- Carries twelve LED circuit strips side by side. Two rails hold a lamp, two lamps a unit: 800 a year.
- Datum: the rail's middle; x along it.
- Strips: 25 wide, 45 apart, the first at x±22.5. Each is fixed by one M3 x 6 screw through 1.6 mm of board.
- A back plate 1 thick takes M3 x 6 screws from the other face, at x±225. On some rails a tie is screwed on at x0, also M3.
- Ends: M4 screws pass through at x±268. The housing's walls are at x±308.8.
- Load: half of a 1.5 kg lamp, spread evenly. Sag under 1 mm keeps the light even.
- Up to 60 °C, ultraviolet.

A straight bar with holes is all this needs, so it is sawn from 20 x 6 mm aluminium flat, drilled, tapped and anodised. There is no bending to put the strips out of line.

The 6 mm thickness does two jobs. It gives the M3 screws from either face enough thread in the bar itself, so up to fifteen separate nuts are saved. It also keeps the bar stiff: 7.5 N spread over the 536 mm between supports makes it sag about 0.6 mm.

The fifteen M3 holes lie on the middle line. Those for the back plate fall halfway between two strips, 22.5 mm from the nearest strip screw. The end holes are 4.5 mm, clear for M4. At 548 mm long the rail has 6 mm beyond each of them and stays well clear of the walls.

CAD program (OpenSCAD, mm):

```openscad
// Lamp rail.

$fn = 96;

M4 = 4.5;
STRIPS = 12;
STRIP_PITCH = 45;
RAIL_L = 548;
RAIL_W = 20;
RAIL_T = 6;
RAIL_HOLE = 268;
BACK_HOLE = 225;
STRIP_X = [for (k = [0 : STRIPS - 1]) (k - (STRIPS - 1) / 2) * STRIP_PITCH];

eps = 0.01;

module block(x, y, z0, z1) {
    translate([-x / 2, -y / 2, z0])
        cube([x, y, z1 - z0]);
}

module hole(x, r) {
    translate([x, 0, -eps])
        cylinder(r = r, h = RAIL_T + 2 * eps);
}

module rail() {
    difference() {
        block(RAIL_L, RAIL_W, 0, RAIL_T);
        for (x = concat(STRIP_X, [-BACK_HOLE, 0, BACK_HOLE]))
            hole(x, 1.5);
        for (x = [-RAIL_HOLE, RAIL_HOLE])
            hole(x, M4 / 2);
    }
}

rail();
```
